Front plate inside a channel-shaped power module, carrying everything mounted at its front. 10,000 a year.

Datum: case front, centre line (y, right positive from the front), base (z); mm.
- Walls' inner faces y ±49.8; floor top z 1. Floor and cover are open from y −43.9 to 38.1.
- M3 wall screws at z 34.7. Those 8.7 behind the front pass through into cover tabs. Of those 20.4 behind, the right one ends here; the left one needs room for a cover tab, 10 wide, down to z 30.7.
- Two 40 mm fans, centred y −23.4 and 17.6, z 20.45.
- Front casting, M3 at (−43.2, 34), (32.8, 35.6), (−39.4, 4.45), (33.6, 4.45). Its handle pulls 370 N forward at z 10.
- The handle's toes must stop at z 4.8.
- Lamps: y 42, z 21.5 to 31.5; board post (42, 5.5).
- Latch leaf, 8 wide, left, z 23, fixed 16.5 and 22.5 behind.

The pull decides the shape. It acts 24.7 mm below the wall screws, so 370 N tips the plate with 9.1 Nm. I bend two ears back along the walls, 27 mm long, and give each a foot that presses on the floor and stops the tipping. The ears' lower edges, at z 4.8, are the stop for the toes.

Galvanised steel, 1 mm, from a progressive die suits a piece that is all holes and bends. The middle, 81 mm wide, runs the full height through the openings in floor and cover; the sides stop just above the floor.

Two inlets of 34.8 mm face the fans. The casting's screws are countersunk from behind, so the fans lie flat over them. The fans' own screws are countersunk from the front. The right ear has a drawn collar for its M3 thread. The left ear is cut away at the back above z 29.7 for the cover's tab, and takes the latch on two countersunk rivets that lie flush against the wall.

CAD program (FreeCAD, mm):

```python
"""Fan plate, drawn as seen from the front: x is the brief's y, y is its z, and z runs forward from the case front.

EAR_X and STAY_X count from the case's rear.
"""

from math import cos, radians, sin
import FreeCAD as App
import Part
from FreeCAD import Vector

LENGTH, WIDTH, HEIGHT = 362, 101.6, 40.9
T, BEND_R = 1, 1                            # galvanised sheet
WALL = WIDTH / 2 - T                        # inside face of a side wall
GAP = 0.1                                   # between the plate's sides and the floor
TAB_Z = 34.7
TAB_FOOT = 30.7
EAR_X, STAY_X = 353.3, 341.6                # the two side screws at the front
CSK_D = 5.4
CSK_DEPTH = 0.6
COLLAR_D, COLLAR_H = 4, 1.1                 # drawn and tapped M3, four turns; the radius at the mouth is left off
FAN = 40
FAN_DEPTH = 28
FAN_HOLES = 32
FAN_PITCH = 41
FAN_MIDDLE = -2.9
FAN_Z = HEIGHT / 2
FANS = [(FAN_MIDDLE + s * FAN_PITCH / 2, FAN_Z) for s in (-1, 1)]
FAN_WINDOW = (FAN_DEPTH + T + 0.6, FAN_PITCH + FAN + 1)
FAN_SCREWS = [(FAN_MIDDLE + s * (FAN_PITCH - FAN_HOLES) / 2, FAN_Z + v * FAN_HOLES / 2) for v in (1, -1) for s in (-1, 1)]
FAN_CSK_D, INLET_R = 6, 17.4
NOSE = 11.2
BODY_HALF = 46.2
EAR_LENGTH, EAR_TOP, EAR_FOOT = 27, 38.5, (45.8, 13)  # the foot's inner edge and length
LAMP_Y, LAMP_ZS = 42, (21.5, 26.5, 31.5)
LAMP_SCREW_Z = 5.5
BAIL_BACK = 2.6
PIVOT_Z, PIVOT_DEPTH, PIVOT_PLAY, SWING = 10, (BAIL_BACK + NOSE) / 2, 0.2, 55
TOE_BACK = 7.2
STOP_Z = PIVOT_Z - (PIVOT_DEPTH * cos(radians(SWING)) + TOE_BACK - PIVOT_DEPTH) / sin(radians(SWING))  # the toes stop under the fan plate's ears
THUMB = (-43.2, 34)
BEZEL_SCREWS = [THUMB, (32.8, 35.6), *[(FAN_MIDDLE + s * (FAN_PITCH + FAN_HOLES) / 2, FAN_Z - FAN_HOLES / 2) for s in (-1, 1)]]
LATCH_W = 8
LATCH_Z = 23
LATCH_RIVETS = (-22.5, -16.5)
RIVET_HOLE = 2.1

X, Y, Z = Vector(1, 0, 0), Vector(0, 1, 0), Vector(0, 0, 1)


def block(x, y, z, length, width, height, centered=False):
    """A box from its low corner, or from the middle of its low edge along x."""
    return Part.makeBox(length, width, height, Vector(x - length / 2 if centered else x, y, z))


def round_edges(box, radius, axis, where=lambda middle: True):
    """Fillet the box's edges along an axis, those whose middle passes the test."""
    edges = [e for e in box.Edges if abs(e.Curve.Direction.dot(axis)) > 0.99 and where(e.CenterOfMass)]
    return box.makeFillet(radius, edges)


def csk_hole(position, direction, diameter):
    """A countersunk hole through the sheet, wide end at the position."""
    r = diameter / 2
    sink = Part.makeCone(r + CSK_DEPTH, r, CSK_DEPTH, position, direction)
    return sink.fuse(Part.makeCylinder(r, T - CSK_DEPTH, position + direction * CSK_DEPTH, direction))


back = -EAR_LENGTH
ear_width = EAR_TOP - STOP_Z


def at_front(middle):
    return middle.z > back / 2


ears = round_edges(
    block(0, STOP_Z, back, 2 * WALL, ear_width, EAR_LENGTH, centered=True), BEND_R + T, Y, at_front
).cut(round_edges(
    block(0, STOP_Z, back, 2 * (WALL - T), ear_width, EAR_LENGTH - T, centered=True), BEND_R, Y, at_front
))


# feet on the floor: the handle's pull can't tip the plate about its screws
def at_floor_bend(middle):
    return middle.x > EAR_FOOT[0] + T and middle.y < STOP_Z / 2


foot = round_edges(
    block(EAR_FOOT[0], T, back, WALL - EAR_FOOT[0], STOP_Z - T, EAR_FOOT[1]), BEND_R + T, Z, at_floor_bend
).cut(round_edges(
    block(EAR_FOOT[0], 2 * T, back, WALL - T - EAR_FOOT[0], STOP_Z - 2 * T, EAR_FOOT[1]), BEND_R, Z, at_floor_bend
))

plate = ears.multiFuse([
    foot,
    foot.mirror(Vector(0, 0, 0), X),
    block(0, T + GAP, -T, 2 * BODY_HALF - 2 * PIVOT_PLAY, HEIGHT - T - GAP, T, centered=True),
    block(FAN_MIDDLE, 0, -T, FAN_WINDOW[1] - 1, HEIGHT, T, centered=True),
]).removeSplitter()

openings = [Part.makeCylinder(INLET_R, 3 * T, Vector(x, y, -3 * T)) for x, y in FANS]
openings.append(Part.makeCylinder(2.1, 3 * T, Vector(LAMP_Y, LAMP_SCREW_Z, -3 * T)))
slot_r = 4.4 / 2
low, high = LAMP_ZS[0], LAMP_ZS[2]
left, right = LAMP_Y - slot_r, LAMP_Y + slot_r
slot = Part.Wire([
    Part.LineSegment(Vector(right, low, 0), Vector(right, high, 0)).toShape(),
    Part.Arc(Vector(right, high, 0), Vector(LAMP_Y, high + slot_r, 0), Vector(left, high, 0)).toShape(),
    Part.LineSegment(Vector(left, high, 0), Vector(left, low, 0)).toShape(),
    Part.Arc(Vector(left, low, 0), Vector(LAMP_Y, low - slot_r, 0), Vector(right, low, 0)).toShape(),
])
openings.append(Part.Face(slot).extrude(Vector(0, 0, -3 * T)))
latch_opening = round_edges(
    block(-WALL, LATCH_Z - (LATCH_W + 1) / 2, -3 * T, 10, LATCH_W + 1, 3 * T, centered=True), 0.5, Z
)
for opening in openings:
    plate = plate.cut(opening)
plate = plate.cut(latch_opening)

# room for the cover's tab
plate = plate.cut(
    block(-WALL + T / 2, TAB_FOOT - 1, STAY_X - LENGTH + 6 - EAR_LENGTH, 2 * T, HEIGHT, EAR_LENGTH, centered=True)
)

for x, y in FAN_SCREWS:
    plate = plate.cut(csk_hole(Vector(x, y, 0), -Z, FAN_CSK_D - 2 * CSK_DEPTH))
for x, y in BEZEL_SCREWS:
    plate = plate.cut(csk_hole(Vector(x, y, -T), Z, CSK_D - 2 * CSK_DEPTH))

# the side screws
ear_holes = Part.makeCylinder(1.9, 2 * WALL, Vector(-WALL, TAB_Z, EAR_X - LENGTH), X)
stay = Vector(WALL, TAB_Z, STAY_X - LENGTH)
collar = Part.makeCylinder(COLLAR_D / 2, T + COLLAR_H, stay, -X)
thread = Part.makeCylinder(1.5, T + COLLAR_H, stay, -X)
plate = plate.cut(ear_holes).fuse(collar).removeSplitter().cut(thread)

for depth in LATCH_RIVETS:
    plate = plate.cut(csk_hole(Vector(-WALL, LATCH_Z, depth), X, RIVET_HOLE))

result = plate.removeSplitter()
Part.show(result)
```
